Roof of a pocket quadcopter, 100,000 a year. Datum: middle of the underside, z up, nose toward -y, mm.

It meets the lower shell at z 12: 65 wide, ends 88 in radius, reaching y ±66.6. Screws, 1.7 x 6, rise at (±8.3, ±57) through 3.8 sockets floored at z 17.

Arms turn at (±26.2, ±52) on 9.9 spigots, 2 high, from z 15.9 in front and 13.7 behind. Leads leave inboard, and blades fold in through the flanks below z 23.

The camera's 2.4 pins lie at y -64.5, z 12; its 8.5 x 10.4 head tilts 45° down. Lamps, 15.4 x 3.5, sit at x ±21.8, z 12, nose and tail. A 12 mm button at y 20.3 has a 14.6 flange at z 28.

The battery door's 2 mm pins (x ±6 to ±8.2, y -2.5, z 2.2) must be kept down. A grip presses the crown with 30 N.

So many bearings, bosses and openings in one cover, at 100,000 a year, call for a moulding. ABS is stiff enough at a 1.2 mm wall and takes self-tapping screws.

The flanks stay open for the blades, so the core that forms the hollow can rise through them. The lamp and camera openings are halves, cut at the joint. No slide is needed.

Each arm bearing is a barrel hung from the roof. It is bored 10.1 mm at its mouth, for 0.2 mm of play, and has a 5.4 mm gate inboard for the leads. Screw bosses 3.6 mm across at the tip drop into the lower shell's sockets and locate the joint.

Two legs, 1.1 mm thick, run from the crown down to the door's pins. They keep the pins seated and carry the grip: 15 N on about 5 mm² each, or 3 MPa. Two fences, 9.8 mm from the middle, keep the folded blades off the leads.

The model, in CadQuery:

```python
"""Upper shell."""

import cadquery as cq
from math import asin, cos, dist, radians, sin, sqrt, tan

DRAFT = 1  # degrees, on walls
RIB_DRAFT = 0.6  # degrees, on ribs, bosses and core pins
WALL, ROOF_WALL = 1.2, 1.2
RIB = 1
LEAD_IN = 0.3
PLAY, OIL_FILM = 0.2, 0.02  # between mouldings that move, and between faces that bear
LENGTH, WIDTH, HEIGHT = 135, 65, 30
SEAM = 12  # the shells meet through the lamps and the camera pins
NOSE_R = 88  # nose and tail in plan
CROWN_DROP = 4.5  # from the middle of the roof to its edge
ROOF_FULLNESS = (6, 2.5)  # powers of the side profile, along and up
EDGE_R = 0.8
BAND_W, BAND_RISE, BAND_BEVEL = 23, 0.9, 1.2
PANEL_RISE, POCKET_RISE = 0.6, 0.25
PANEL_X = (11, 28.4)
PANEL_START = {-1: 8, 1: 6}  # where the slanted ends leave the band: front (-1) and rear (1)
PANEL_SLANT = 37
EYEBROW = [(28.4, 52.6), (20.8, 56), (11, 64.4)]
POCKET_X, POCKET_L = (15.5, 24.6), 18.2
BUTTON_Y, BUTTON_D, BUTTON_GROOVE, BUTTON_KEY = 20.3, 12, 0.7, 3.4
BUTTON_FLANGE_D, BUTTON_SEAT, BUTTON_LIFT = 14.6, 28, 0.3  # its free lift takes up the tolerances of shells, board and switch
WINDOW_W, WINDOW_H = 9, 12.4
LAMP_X, LAMP_L, LAMP_H = 21.8, 15.4, 3.5  # the two in the tail are like those in the nose
SHELL_SCREW_AT = (8.3, 57)
BOSS_JOINT = 17
BOSS_CORED = 24.6
HALF = WIDTH / 2
NOSE = LENGTH / 2 - BAND_RISE
NOSE_CENTRE = NOSE - NOSE_R
PIVOT_X = 26.2
PIVOT_Y = 52
ARM_Z = {-1: 10.4, 1: 8.2}  # the rear arms lie lower, so that the folded blades pass each other
ROOT_R = 6.3
ROOT_H = 11
SPIGOT_D = 9.9
HINGE_PLAY = 0.2
WIRE_GATE = 5.4
LARGE_PILOT = 1.35
LARGE_BOSS = 3.6
CAMERA_Y = -64.5
CAMERA_TILT = 45
HOLDER_W = 8.5
HOLDER_H = 10.4
HOLDER_BACK = 4.5
CAMERA_PIN_D, CAMERA_PIN_L = 2.4, 1.6
RING_CORD, RING_GAP = 0.7, 0.55  # an O-ring on each pin is squeezed by 21% and keeps the tilt
CHEEK_X = HOLDER_W / 2 + RING_GAP
BAY_H = 12.4
DOOR_AXIS_Y = -2.5
DOOR_AXIS_Z = 2.2
DOOR_PIN_D = 2
LEG_X = 6.4
FENCE_X, FENCE_Y, FENCE_Z = 9.8, (-44, -8), 14
CORNERS = [(1, -1), (-1, -1), (1, 1), (-1, 1)]  # (side, end): front left, front right, rear left, rear right
SHELL_SCREWS = [(side * SHELL_SCREW_AT[0], end * SHELL_SCREW_AT[1]) for side, end in CORNERS]


def lean(height, draft=DRAFT):
    return abs(height) * tan(radians(draft))


def post(x, y, d, tip, root):
    """A round boss or core pin, d across at its tip and wider toward its root."""
    return cq.Solid.makeCone(d / 2, d / 2 + lean(root - tip, RIB_DRAFT), abs(root - tip), cq.Vector(x, y, tip), cq.Vector(0, 0, root - tip))


def rib(xs, ys, tip, root):
    """A rib or pocket that spans xs and ys at its tip and is wider toward its root."""
    grow = 2 * lean(root - tip, RIB_DRAFT)
    plane = cq.Plane(origin=(sum(xs) / 2, sum(ys) / 2, root), xDir=(1, 0, 0), normal=(0, 0, tip - root))
    return (
        cq.Workplane(plane)
        .rect(abs(xs[1] - xs[0]) + grow, abs(ys[1] - ys[0]) + grow)
        .extrude(abs(root - tip), taper=RIB_DRAFT)
    )


def pin(x, y, d, z0, z1):
    """A short parallel seat or spigot, which needs no draft."""
    return cq.Workplane("XY", origin=(x, y, min(z0, z1))).circle(d / 2).extrude(abs(z1 - z0))


def mouth(x, y, z, d, way):
    """The lead-in of a bore that is d across and runs from z along way (1 up, -1 down)."""
    return cq.Solid.makeCone(d / 2 + LEAD_IN, d / 2 - LEAD_IN, 2 * LEAD_IN, cq.Vector(x, y, z), cq.Vector(0, 0, way))


def at_corner(shape, side, end):
    """Takes a feature that is drawn about a pivot (x outboard, y toward the body's end) to its corner."""
    shape = shape.translate((PIVOT_X, PIVOT_Y, 0))
    shape = shape if side > 0 else shape.mirror("YZ")
    return shape if end > 0 else shape.mirror("XZ")


def reach(x, lift=0):
    """How far nose and tail stand from the middle, at the seam."""
    return NOSE_CENTRE + sqrt((NOSE_R + lift) ** 2 - x * x)


def roof_points(x, lift):
    along, up = ROOF_FULLNESS
    long, high = reach(x, lift), HEIGHT - BAND_RISE - SEAM - CROWN_DROP * (x / HALF) ** 2 + lift
    shares = [(1, -0.12), *[((1 - h ** up) ** (1 / along), h) for h in (0, 0.15, 0.3, 0.45, 0.6, 0.72, 0.82)],
              *[(s, (1 - s ** along) ** (1 / up)) for s in (0.78, 0.68, 0.56, 0.4, 0.2, 0)]]
    slope = tan(radians(DRAFT))
    tail = [(x * (1 - slope * h * high / HALF), s * (long - slope * h * high), SEAM + h * high) for s, h in shares]
    return [(px, -py, pz) for px, py, pz in tail] + tail[-2::-1]


def roof_section(x, lift):
    """The side profile at x, lifted off the plain skin; it runs on a little below the seam."""
    middle = roof_points(0, 0)
    points = [cq.Vector(*p) for p in roof_points(x, lift)]
    steps = [0.0]
    for a, b in zip(middle, middle[1:]):
        steps.append(steps[-1] + dist(a, b))
    return cq.Wire.assembleEdges([cq.Edge.makeSpline(points, parameters=steps), cq.Edge.makeLine(points[-1], points[0])])


def roof(lift, half=HALF):
    return cq.Workplane(obj=cq.Solid.makeLoft([roof_section(half * k / 3, lift) for k in range(-3, 4)]))


def band(lift, half):
    """The raised middle strip, whose bevels run down into the skin."""
    strip = cq.Workplane(obj=cq.Solid.makeLoft([roof_section(half * k / 2, lift) for k in range(-2, 3)]))
    for side in (1, -1):
        bevel = [roof_section(side * half, lift), roof_section(side * (half + BAND_BEVEL), lift - BAND_BEVEL)]
        strip = strip.union(cq.Solid.makeLoft(bevel, True))
    return strip


def slant(end, x):
    return PANEL_START[end] + (x - PANEL_X[0]) * tan(radians(PANEL_SLANT))


def panel_plan(pockets, inset=0):
    """The four armour panels from above; with an inset, the hollows under them, which stop short of the hinges."""
    plan = cq.Workplane("XY", origin=(0, 0, SEAM + WALL))
    for side, end in CORNERS:
        outline = [(x, slant(end, x)) for x in PANEL_X]
        if pockets:
            x0, x1 = POCKET_X
            outline[1:1] = [(x0, slant(end, x0)), (x0, slant(end, x0) + POCKET_L), (x1, slant(end, x1) + POCKET_L), (x1, slant(end, x1))]
        plan = plan.polyline([(side * x, end * y) for x, y in outline + EYEBROW][::side * end]).close()
    if inset:
        between_hinges = cq.Workplane("XY").box(WIDTH, 2 * (PIVOT_Y - ROOT_R - inset), 4 * HEIGHT)
        return plan.offset2D(-inset, "intersection").extrude(HEIGHT).intersect(between_hinges)
    return plan.extrude(HEIGHT)


def pocket_plan():
    x0, x1 = POCKET_X
    plan = cq.Workplane("XY", origin=(0, 0, SEAM + WALL))
    for side, end in CORNERS:
        outline = [(x0, slant(end, x0)), (x1, slant(end, x1)), (x1, slant(end, x1) + POCKET_L), (x0, slant(end, x0) + POCKET_L)]
        plan = plan.polyline([(side * x, end * y) for x, y in outline][::side * end]).close()
    return plan.extrude(HEIGHT)


def raised(plan, lift):
    """A pad of that plan, with its top lifted off the plain skin."""
    return plan.intersect(roof(lift))


def lamp_plane(side, end):
    """On the skin, in the middle of a light cover: z points out, y up."""
    angle = asin(LAMP_X / NOSE_R)
    out = cq.Vector(side * sin(angle), end * cos(angle), 0)
    return cq.Plane(origin=(side * LAMP_X, end * reach(LAMP_X), SEAM), xDir=cq.Vector(0, 0, 1).cross(out), normal=out)


def windows(depth=WALL + 0.3):
    """The openings for the lamps and the camera, half in each shell."""
    w, h = WINDOW_W / 2, WINDOW_H / 2
    cutters = (
        cq.Workplane("XZ", origin=(0, -LENGTH / 2 - 4, SEAM))
        .polyline([(w, 0), (w - lean(h), h), (lean(h) - w, h), (-w, 0), (lean(h) - w, -h), (w - lean(h), -h)])
        .close()
        .extrude(-4 - (LENGTH / 2 + CAMERA_Y) - 1)
    )
    for corner in CORNERS:
        cutters.add(
            cq.Workplane(lamp_plane(*corner))
            .workplane(offset=4)
            .slot2D(LAMP_L + PLAY, LAMP_H + PLAY)
            .extrude(-4 - depth - 0.4)
        )
    return cutters


def camera_cheeks(root):
    """Two ribs from each shell carry the camera's pins and squeeze their friction rings."""
    x = CHEEK_X - PLAY / 2
    cheek = rib((x, x + WALL + PLAY / 2), (-LENGTH / 2, CAMERA_Y + 2.4), SEAM, root)
    return cheek.add(cheek.mirror("YZ"))


def camera_eye():
    pins = cq.Workplane("YZ", origin=(0, CAMERA_Y, SEAM)).circle((CAMERA_PIN_D + PLAY) / 2).extrude(HOLDER_W / 2 + CAMERA_PIN_L + PLAY, both=True)
    rings = cq.Workplane("YZ", origin=(0, CAMERA_Y, SEAM)).circle(CAMERA_PIN_D / 2 + RING_CORD + 0.05).extrude(CHEEK_X, both=True)
    return pins.union(rings)


def tilt_stop():
    """The bevel behind the window's top edge, on which the holder lies when it looks down."""
    return (
        cq.Workplane("XY")
        .box(WINDOW_W - 0.3, 3, 1.5, centered=(True, True, False))
        .translate((0, HOLDER_BACK - 0.5, HOLDER_H / 2 - lean(HOLDER_BACK - 1, RIB_DRAFT) - 1.5))
        .rotate((0, 0, 0), (1, 0, 0), CAMERA_TILT)
        .translate((0, CAMERA_Y, SEAM))
    )


def notch_top(end):
    return ARM_Z[end] + ROOT_H / 2 + OIL_FILM


def upper_flank(end, out=12):
    """The flank wall over an arm's root, and the end wall that is its open stop."""
    flank = rib((ROOT_R - WALL, ROOT_R + out), (-2, 20), notch_top(end), HEIGHT)
    return flank.union(rib((ROOT_R - WALL, ROOT_R + out), (ROOT_R + 0.07, 20), SEAM - 1, HEIGHT))


def upper_barrel(end):
    """The bearing of an arm's spigot; the motor leads leave it by a gate on the inboard side."""
    foot = notch_top(end)
    return (
        cq.Workplane(obj=post(0, 0, 2 * ROOT_R - 0.2, foot, HEIGHT))
        .union(upper_flank(end))
        .union(rib((3, ROOT_R), (0, 4), foot, HEIGHT))
        .cut(post(0, 0, SPIGOT_D + HINGE_PLAY - 2 * lean(HEIGHT - foot, RIB_DRAFT), HEIGHT, foot))
        .cut(mouth(0, 0, foot, SPIGOT_D + HINGE_PLAY, 1))
        .cut(rib((-2 * ROOT_R, 0), (-WIRE_GATE / 2, WIRE_GATE / 2), HEIGHT + 1, foot - 1))
    )


def upper_room():
    """The hollow under the roof, open at the flanks, less all that hangs in it."""
    raises = band(BAND_RISE - WALL, BAND_W / 2 - WALL).add(raised(panel_plan(False, WALL + 1.5), POCKET_RISE - ROOF_WALL))
    hanging = camera_cheeks(HEIGHT)
    for side, end in CORNERS:
        hanging.add(at_corner(upper_barrel(end), side, end))
    for at in SHELL_SCREWS:
        hanging.add(post(*at, LARGE_BOSS, BOSS_JOINT, HEIGHT))
    return roof(-ROOF_WALL, HALF + 4).union(raises).cut(hanging)


def button_plug(grow):
    """The round button, with the key at its front that breaks the ring."""
    key_l = BUTTON_D / 2 + 0.4 + grow
    key = cq.Workplane("XY", origin=(0, BUTTON_Y - key_l / 2, BUTTON_SEAT)).rect(BUTTON_KEY + 2 * grow, key_l).extrude(3)
    return cq.Workplane("XY", origin=(0, BUTTON_Y, BUTTON_SEAT)).circle(BUTTON_D / 2 + grow).extrude(3).union(key)


def button_hole():
    z = HEIGHT - 0.55
    key = cq.Workplane("XY", origin=(0, BUTTON_Y - BUTTON_D / 2, z)).rect(BUTTON_KEY + 2, BUTTON_D).extrude(1)
    groove = cq.Workplane("XY", origin=(0, BUTTON_Y, z)).circle(BUTTON_D / 2 + BUTTON_GROOVE).extrude(1).cut(key)
    return groove.union(button_plug(0.15))


def roof_ribs():
    """Two legs prop the roof and shut the door's pins in, two fences keep the folded blades from the leads, and a pad seats the button."""
    in_roof, round_pin = HEIGHT - 0.7, DOOR_PIN_D / 2 + 0.15
    pin_notch = cq.Workplane("XY", origin=(LEG_X, DOOR_AXIS_Y + round_pin - 2.5, DOOR_AXIS_Z + round_pin - 1.5)).box(4, 5, 3)
    return (
        rib((LEG_X, LEG_X + 1.1), (DOOR_AXIS_Y - 2.2, DOOR_AXIS_Y + round_pin + WALL), WALL + 0.3, in_roof)
        .cut(pin_notch)
        .union(rib((LEG_X + 0.5, LEG_X + 2.7), (DOOR_AXIS_Y - RIB / 2, DOOR_AXIS_Y + RIB / 2), BAY_H, in_roof))
        .union(rib((FENCE_X, FENCE_X + RIB), FENCE_Y, FENCE_Z, in_roof - 0.75))
        .mirror("YZ", union=True)
        .union(pin(0, BUTTON_Y, BUTTON_FLANGE_D + 1, BUTTON_SEAT + BUTTON_LIFT, in_roof))
    )


def make_upper_shell():
    above_seam = cq.Workplane("XY", origin=(0, 0, SEAM)).box(2 * WIDTH, 2 * LENGTH, HEIGHT, centered=(True, True, False))
    shell = (
        roof(0)
        .edges()
        .filter(lambda e: e.Length() > LENGTH - 8 and abs(e.Center().x) > HALF - 1 and e.Center().z > SEAM)
        .fillet(EDGE_R)
        .union(band(BAND_RISE, BAND_W / 2).add(raised(panel_plan(True), PANEL_RISE)))
        .union(raised(pocket_plan(), POCKET_RISE))
        .intersect(above_seam)
        .cut(upper_room())
    )
    # ribs, pilot holes and the camera's seats
    openings = windows().add(camera_eye()).add(tilt_stop()).add(button_hole())
    for at in SHELL_SCREWS:
        openings.add(post(*at, LARGE_PILOT - 0.1, BOSS_CORED, BOSS_JOINT))
    return shell.union(roof_ribs()).cut(openings)


result = make_upper_shell()
```
